A mains socket's two pin holes, 5.5 mm wide and 19 mm apart, must stay covered until both 4.8 mm pins enter together. This moving part slides square to the pin line in a pocket 25.8 mm wide, with 5.7 mm of travel. A channel 3.3 mm wide crosses the pocket's middle along the direction of travel, for guidance. The pocket's floor has a window behind each pin hole, whose far edge can block a part that has tilted into it. A spring of 2.5 mm bore pushes it shut with 0.5 N, rising to 1.3 N. A flat earth rail, 7 mm wide, lies just in front of its middle. Pins with a step behind their tip must also come out freely. 450,000 a year.

Two ramps, each 6 mm wide, lie under the pin holes and rise at 48 degrees. Two pins push evenly and drive the part sideways. It clears them after 5.1 mm of the 5.7 mm. With friction of 0.3 on the ramps and in the channel, the spring's 1.3 N asks for about 4 N of push.

One pin pushes off centre. The part therefore hangs on a round 3 mm axle along its direction of travel, and tilts into a window instead of sliding. The axle is 11.2 mm long, so 0.3 mm of play in its channel allows only about 1.5 degrees of yaw. Arches beside the axle, and a 0.4 mm relief under the earth rail, leave room to tilt.

A bevel under each ramp lets a stepped pin slip back out. A tapered stub, 0.02 mm oversize in radius at its root, grips the spring for assembly.

PA6 V0 slides well and is moulded in many cavities.

The part in FreeCAD (millimetres):

```python
"""Shutter. Two pins on the two ramps drive it along +X; one pin alone rocks it into a window of the pocket's floor, where it catches.

It is drawn with its front down: the pins come from -Z, where the earth rail lies, and the pocket's floor is on the +Z side.
"""

import math

import FreeCAD as App
import Part
from FreeCAD import Vector

DRAFT = 0.5
HEEL_X = -2.7
TOE_X = 2.9
SHUTTER_W = 24.4
SHUTTER_H = 5.7
RAMP_L, RAMP_W, HEEL_H, ARCH_H = 4.6, 6, 0.6, 2.5  # the ramps rise at 48 degrees
AXLE_D, TAIL_X, NOSE_X, STUB_L = 3, -4.7, 6.5, 2.5
SPRING_D = 3
SPRING_WIRE = 0.25

bridge, radius = SHUTTER_W - 2 * RAMP_W, AXLE_D / 2
inset = SHUTTER_H * math.tan(math.radians(DRAFT))

# the wedge narrows along its own +Y, which is then turned to -Z
shutter = Part.makeWedge(
    HEEL_X, 0, -SHUTTER_W / 2, -SHUTTER_W / 2 + inset, HEEL_X + inset,
    TOE_X, SHUTTER_H, SHUTTER_W / 2, SHUTTER_W / 2 - inset, TOE_X - inset,
)
shutter.rotate(Vector(0, 0, 0), Vector(1, 0, 0), -90)

ramp = [(HEEL_X, -SHUTTER_H), (HEEL_X + RAMP_L, -SHUTTER_H), (HEEL_X, -HEEL_H)]
bevel = [(HEEL_X, -HEEL_H), (HEEL_X + HEEL_H / 2, 0), (HEEL_X, 0)]  # a bevel lets a sleeved pin out
for y in (-SHUTTER_W / 2, bridge / 2):
    for points in (ramp, bevel):
        outline = Part.makePolygon([Vector(x, y, z) for x, z in points + points[:1]])
        shutter = shutter.cut(Part.Face(outline).extrude(Vector(0, RAMP_W, 0)))

# room to rock behind the earth rail and in front of the channel's walls
for y, z, width, height in (
    (-bridge / 2, -SHUTTER_H - 0.4, bridge, 0.8),
    (-bridge / 2, -ARCH_H, (bridge - AXLE_D) / 2, 2 * ARCH_H),
    (radius, -ARCH_H, (bridge - AXLE_D) / 2, 2 * ARCH_H),
    (-bridge / 2, -radius, bridge, AXLE_D),
):
    shutter = shutter.cut(Part.makeBox(4 * TOE_X, width, height, Vector(-2 * TOE_X, y, z)))

# the axle on which it rocks never leaves its guide; a stub grips the spring's end coil
axle = Part.makeCylinder(radius, NOSE_X - TAIL_X, Vector(TAIL_X, 0, -radius), Vector(1, 0, 0))
stub = Part.makeCone(
    SPRING_D / 2 - SPRING_WIRE + 0.02, 1, STUB_L, Vector(NOSE_X, 0, -radius), Vector(1, 0, 0)
)

result = shutter.fuse(axle.fuse(stub)).removeSplitter()
Part.show(result)
```
